- Holds two push buttons on the left shoulder strap of a powered exoskeleton, where a raised hand finds them and the chin can touch them.
- Datum: the middle of the saddle that the box stands on; y forward down the strap, z out of it.
- Emergency stop: M16 thread, 29 mm head, 20 mm ring nut, contacts reaching 18 mm in from its panel's outer face. It must face outward.
- Mode button: M7 thread, reaching 19 mm in from its panel's outer face and standing 8 mm out. It must not be pressed by accident.
- Lead: 3 mm, leaving to the rear through a grommet for a 6 mm hole in a 2.5 mm wall.
- The saddle has two 6.5 mm posts at x = ±10, y = 15, for 2.9 mm screws from above.
- Worn by the neck: no sharp edges. Sweat, dust, hard slaps on the stop.
- 100 a year.

The buttons' depth sets the size. The stop's contacts need 18 mm, so the box is 21 mm high. Lengthwise, the ring nut ends at y = 1.5 with the stop placed 8.5 mm to the rear, and the mode button's tags reach back to y = 4. That works in 46 mm. The mode button passes between the two screw posts, and these just fit inside a width of 32 mm.

The mode button sits on the front end, inside a collar 14 mm wide and 9 mm deep. It ends 1 mm below the collar's rim, so a fingertip presses it but a chin or strap does not.

Walls are 2 mm, but 2.5 mm at the rear, as the grommet needs. Corners are rounded to 4 mm and the top edge to 2 mm. The collar's rim stands 9 mm out of the front, and left square it would miss the need for no sharp edges. Both its edges, inside and out, are therefore rounded to 0.7 mm, which takes 1.4 mm of its 1.5 mm wall.

PA12 printed from powder is tough enough for slaps, and forms the collar and the side holes without a mould that 100 boxes a year would not repay.

The model, in CadQuery:

```python
"""Stop box."""

import cadquery as cq

BOX_WALL = 2.5
STOP_IN = (-96, 12, 6)
STOP_BOX = (32, 46, 21)
STOP_BOX_WALL = 2
STOP_BOX_SCREWS = [(-10, 15), (10, 15)]
MODE_GUARD = (14, 17, 9)


def stop_box_room():
    """The inside of the stop box; its rear wall is as thick as the grommet needs."""
    width, length, high = STOP_BOX
    rear, front = BOX_WALL - length / 2, length / 2 - STOP_BOX_WALL
    return (
        cq.Workplane("XY", origin=(0, (rear + front) / 2, 0))
        .rect(width - 2 * STOP_BOX_WALL, front - rear)
        .extrude(high - STOP_BOX_WALL)
        .edges("|Z")
        .fillet(2)
    )


STOP_BUTTON, MODE_BUTTON, STOP_LEAD = (0, -8.5, STOP_BOX[2]), (0, STOP_BOX[1] / 2, 10), (0, -STOP_BOX[1] / 2, 6.5)

width, length, high = STOP_BOX
box = (
    cq.Workplane("XY")
    .rect(width, length)
    .extrude(high)
    .edges("|Z")
    .fillet(4)
    .faces(">Z")
    .edges()
    .fillet(2)
    .cut(stop_box_room())
    .cut(cq.Workplane("XY").pushPoints(STOP_BOX_SCREWS).circle(3.2 / 2).extrude(high))
)

# a collar guards the mode button against the wearer's chin
collar = (
    cq.Workplane("XZ", origin=MODE_BUTTON)
    .circle(MODE_GUARD[1] / 2)
    .circle(MODE_GUARD[0] / 2)
    .extrude(-MODE_GUARD[2])
)
box = (
    box.union(collar)
    .cut(cq.Workplane("XZ", origin=MODE_BUTTON).circle(7.2 / 2).extrude(STOP_BOX_WALL))
    .faces(">Y")
    .edges()
    .fillet(0.7)  # the collar's rim, inside and out, is near the wearer's neck
)

box = box.cut(cq.Workplane("XY", origin=STOP_BUTTON).circle(16.2 / 2).extrude(-STOP_BOX_WALL))
box = box.cut(cq.Workplane("XZ", origin=STOP_LEAD).circle(STOP_IN[2] / 2).extrude(-BOX_WALL))

result = box
```
